This beam carries one end of a generator's engine cradle on two rubber mounts. There are two in each set, so 6,000 a year.

Datum: midway between the mounts, x along the beam, z = 0 on the mounts' top plates. The plates are 40 mm square at x = ±203, each with an M8 stud standing 16 mm up, for a lock nut 9.2 mm high. The frame's cross members lie 28 mm below the plates.

The cradle's bed rests on top of the beam and is joined to it between x = 48 and x = 176.

Counting bumps, either mount may push up with 600 N. Expect oil, rain and constant vibration.

The beam must be deep between the mounts but flat over them. It is cut from 4 mm S235 and folded into a channel 44 mm wide with legs hanging 22 mm below its top. At each end only a flat tongue, 27 mm wide, runs on over the mount. The tongue keeps to the flat between the two bends, so the legs can end cleanly at x = ±180, 3 mm short of the plates.

In the channel the worst moment is at the bed's near edge: 600 × 251 / 880 mm³, about 171 MPa. The tongue's root is the weakest place: 600 × 23 / 72 mm³ = 192 MPa, against a yield of 235. In 3 mm sheet the same tongue would reach 341 MPa, so the thickness stays at 4 mm. The stud still passes right through the lock nut.

The 9 mm holes leave the M8 studs some play. The beam is welded to the bed and powder coated with it.

The part in OpenSCAD (millimetres):

```openscad
// Engine bearer. Here z = 0 is the beam's top, 4 mm above the mounts' top plates.

$fn = 96;

member_x = 203;
bearer_w = 44;
bearer_h = 22;
bearer_t = 4;
eps = 0.01;

function pair(pitch) = [[-pitch / 2, 0], [pitch / 2, 0]];

// A section hanging down from y = 0, with its two top corners rounded.
module round_top(width, height, r) {
    hull() {
        for (side = [-1, 1])
            translate([side * (width / 2 - r), -r])
                circle(r = r);
        translate([-width / 2, -height])
            square([width, height - r]);
    }
}

// A U hanging down from the XY plane, with an inside radius of one thickness.
module channel(width, height, t, length) {
    rotate([90, 0, 90])
        linear_extrude(height = length, center = true)
            difference() {
                round_top(width, height, 2 * t);
                translate([0, -t])
                    round_top(width - 2 * t, height - t + eps, t);
            }
}

module plate() {
    translate([0, 0, -bearer_t])
        linear_extrude(height = bearer_t)
            offset(r = 5)
                offset(delta = -5)
                    square([2 * member_x + 36, bearer_w - 4 * bearer_t - 1], center = true);
}

difference() {
    union() {
        channel(bearer_w, bearer_h, bearer_t, 2 * member_x - 46);
        plate();
    }
    for (p = pair(2 * member_x))
        translate([p[0], p[1], -bearer_t - eps])
            cylinder(d = 9, h = bearer_t + 2 * eps);
}
```
